Children wake the robot by touching a spot on its head. The electronics sense the finger through a wire, so the touched surface must conduct all the way to that wire.

Datum: the lid's top face on the button's axis, z up, mm. The plastic lid is 5.4 thick there, with a 3.4 hole. A solder tag, 0.3 thick with a 3.2 eye, lies against the underside and carries the wire. Below it there are 10 mm of free depth. The button must clamp the tag firmly and not work loose under daily tapping. A fingertip should find it easily, and it must have no sharp edges. Indoors, with sweaty hands; 300 a year.

Head and stem are one piece of metal. The stem has 0.1 mm to spare all round in the tag's eye, so the signal reaches the tag through the lock nut, which must be metal too. The button is stainless steel 316L, which conducts amply for a touch signal and stands up to sweat. Brass C360 would cut more freely on a lathe. But it owes that to about 3% of lead, and children will touch this head every day; the US limit for parts they can reach is 0.01%. 316L is slower to turn, which 300 a year can bear. It takes solder poorly, but the wire is soldered to the tag.

The head is 15 mm across, about a fingertip. It has a 1.8 mm rim and a crown that rises to 3.2 mm, with a small dimple in the middle.

The stem is M3 and 10.5 mm long. Lid, tag and a 4 mm lock nut take 5.4 + 0.3 + 4.0 = 9.7 mm, which leaves 0.8 mm of thread showing. The lock nut resists the tapping. Only the last 6 mm are threaded; the thread starts inside the lid, so the nut can pull everything tight.

The stem and thread are turned from bar first. The piece is then held by its stem to turn the crown, and tumbled to take off the edges.

CAD program (build123d, mm):

```python
"""Touch button, stainless steel 316L: children touch it, so no leaded brass."""

from build123d import *

BUTTON_D, BUTTON_RIM, BUTTON_H = 15, 1.8, 3.2
BUTTON_CROWN_R = ((BUTTON_D / 2) ** 2 + (BUTTON_H - BUTTON_RIM) ** 2) / (2 * (BUTTON_H - BUTTON_RIM))
BUTTON_STEM_D, BUTTON_STEM_L, BUTTON_STEM_CHAMFER = 3, 10.5, 0.4  # M3
BUTTON_DIMPLE_D = 1.2

with BuildPart() as button:
    with BuildSketch(Plane.XZ):
        with BuildLine():
            r, stem, dimple, lead_in = BUTTON_D / 2, BUTTON_STEM_D / 2, BUTTON_DIMPLE_D / 2, BUTTON_STEM_CHAMFER
            Polyline((dimple, BUTTON_H), (0, BUTTON_H - dimple), (0, -BUTTON_STEM_L), (stem - lead_in, -BUTTON_STEM_L), (stem, lead_in - BUTTON_STEM_L),
                     (stem, 0), (r, 0), (r, BUTTON_RIM))
            RadiusArc((r, BUTTON_RIM), (dimple, BUTTON_H), -BUTTON_CROWN_R)
        make_face()
    revolve(axis=Axis.Z)

result = button.part
```
